Anyone must be able to stop the mower with a slap on its back. Design the button. Datum: the lid's top face under the middle of the button's opening; y toward the tail, z up.

A bezel with an opening of 114.6 by 70.6 mm has its underside at z = 13.5 and its top at 16. Hinge bearings of 4.25 mm bore wait at y = 52, z = 8; they are 3 mm wide, at x = ±35.8 and ±44.2, and split along the axis. A spring of 13 mm outside and 10.8 inside stands on the lid at y = 3 and gives 9.5 N at 26.5 mm. A sensor under the lid at x = 0, y = -22 needs a 6 x 3 mm magnet that rests at least 4 mm above the lid and comes down to it.

A fist may land with 300 N. Keep below z = 32. It sees sun, rain and frost. 10,000 a year.

A large plate that rocks on a rear hinge works wherever the hand lands. It is moulded in ASA, which keeps its colour in the sun, with 2.5 mm walls. At its foot it measures 113 by 69 mm, and it stands to z = 29.

Two arms run back under the bezel to 4 mm trunnions, moulded on. The mould parts through their axis, so they need no slides. Two catches at the front hook under the bezel and hold the button up against the spring, which is centred by a 10.4 mm spigot.

The magnet sits in a foot 4.85 mm above the lid, 74 mm from the hinge. The foot's front edge, 79 mm from the hinge, meets the lid at 3.5 degrees, with the magnet's middle 0.3 mm above it. Two more feet stand in line with this one and land in the same way. A 300 N blow in the middle acts 52 mm from the hinge, so the three feet take 52 / 79, or 66 %, and the arms only the rest. Nearer the hinge the arms take more, so a blow on the rear edge has to be tested. The feet are cored, so that the top sinks less. Their walls are still 2.7 mm thick where they meet the 2.5 mm top, and about 1.5 mm is the rule, so faint marks may show there; a grained top hides them.

CAD program (FreeCAD, mm):

```python
"""Stop button, drawn in the mower's coordinates: the brief's datum lies at (0, -8, 218), and the axes point the same way."""

import math
import FreeCAD as App
import Part
from FreeCAD import Vector

SIDES = (-1, 1)
DRAFT = 1
STOP_Y, STOP_W, STOP_L, STOP_TOP = -8, 112, 68, 247
SKIN = 2.5
MAGNET_SEAT = 6.1  # for a bonded 6 x 3 magnet
HINGE_Y = 44
HINGE_Z = 226
ARM_X = 40
BEZEL_Z = 234
STOP_SPRING_Y = -5
STOP_MAGNET_Y = -30
STOP_PEG_Z = 222.85


def rise(run, degrees):
    return run * math.tan(math.radians(degrees))


def both(half):
    """Corners or places of the right side, followed by those of the left."""
    return [*half, *[(-p[0], *p[1:]) for p in reversed(half)]]


def oblong(w, h, r=0, u=0, v=0):
    return [(u + i * w / 2, v + j * h / 2, r) for i, j in ((1, -1), (1, 1), (-1, 1), (-1, -1))]


def legs(corners):
    """Each corner with its radius and the directions in which the outline comes and goes."""
    corners = [(*c, 0)[:3] for c in corners]
    points = [Vector(u, v, 0) for u, v, _ in corners]
    out = []
    for k, p in enumerate(points):
        come = (p - points[k - 1]).normalize()
        go = (points[(k + 1) % len(points)] - p).normalize()
        out.append((p, corners[k][2], come, go))
    return out


def grown(corners, by):
    """The outline, given anticlockwise, moved outward."""
    out = []
    for p, r, come, go in legs(corners):
        q = p + Vector(come.y + go.y, -come.x - go.x, 0) * (by / (1 + come.dot(go)))
        out.append((q.x, q.y, r + by if r else 0))
    return out


def outline(corners, z):
    """A wire at level z from anticlockwise corners (u, v) or (u, v, radius)."""
    ends, edges = [], []
    for p, r, come, go in legs(corners):
        back = r * math.tan(come.getAngle(go) / 2) if r else 0
        start, end = p - come * back, p + go * back
        centre = start + Vector(-come.y, come.x, 0) * r
        ends.append((start, end, centre, p, r))
    for (start, end, centre, p, r), following in zip(ends, [*ends[1:], ends[0]]):
        if r:
            middle = centre + (p - centre).normalize() * r
            edges.append(Part.Arc(start, middle, end).toShape())
        edges.append(Part.LineSegment(end, following[0]).toShape())
    return Part.Wire(edges).translated(Vector(0, 0, z))


def pad(corners, start, end, draft=DRAFT):
    """Extrudes an outline from one level to another; it narrows on the way by the draft."""
    narrow = grown(corners, -rise(abs(end - start), draft))
    return Part.makeLoft([outline(corners, start), outline(narrow, end)], True, True)


def pegs(places, d, start, end, draft=0.6):
    """Round bosses or holes of diameter d at the start level, which narrow toward the end level."""
    length, way = abs(end - start), Vector(0, 0, math.copysign(1, end - start))
    return [Part.makeCone(d / 2, d / 2 - rise(length, draft), length, Vector(x, y, start), way) for x, y in places]


def button_body(wall):
    plan = grown(oblong(STOP_W, STOP_L, 6, v=STOP_Y), 0.5 - wall)
    top = STOP_TOP - wall
    bevel = 4 - 0.6 * wall
    shoulder = top - bevel * math.cos(math.radians(2))
    return Part.makeLoft([
        outline(plan, HINGE_Z),
        outline(grown(plan, -rise(shoulder - HINGE_Z, 2)), shoulder),
        outline(grown(plan, -rise(top - HINGE_Z, 2) - bevel), top),
    ], True, True)


roof, front, rear = STOP_TOP - SKIN, STOP_Y - STOP_L / 2, STOP_Y + STOP_L / 2

parts = []
for s in SIDES:
    parts.append(pad(oblong(3, 7, 0, s * 25, front - 2), HINGE_Z, BEZEL_Z - SKIN))  # catches under the bezel
    arm = [(s * ARM_X + u, v) for u, v in both([(11, rear - 2), (11, rear + 3), (2, HINGE_Y - 8.5), (2, HINGE_Y + 4)])]
    parts.append(pad(arm, HINGE_Z, HINGE_Z + 3.5))
    parts.append(pad(oblong(4, HINGE_Y + 6 - rear, 0, s * ARM_X, (HINGE_Y + 2 + rear) / 2), HINGE_Z, HINGE_Z - 3.5))
    parts.append(Part.makeCylinder(2, 12, Vector(s * ARM_X - 6, HINGE_Y, HINGE_Z), Vector(1, 0, 0)))
button = button_body(0).multiFuse(parts).removeSplitter()
button = button.cut(button_body(SKIN))

spring = [(0, STOP_SPRING_Y)]
feet = [(x, STOP_MAGNET_Y) for x in (-ARM_X, 0, ARM_X)]  # they land on the lid and take a blow off the arms
button = button.multiFuse(pegs(spring, 10.4, roof + 1, roof - 4) + pegs(feet, 10.4, roof + 1, STOP_PEG_Z)).removeSplitter()
for hole in pegs(spring, 7.4, roof - 4, roof) + pegs(feet, 5.4, STOP_PEG_Z, roof):
    button = button.cut(hole)
button = button.cut(Part.makeCylinder(MAGNET_SEAT / 2, 3, Vector(0, STOP_MAGNET_Y, STOP_PEG_Z)))

result = button.removeSplitter()
Part.show(result)
```
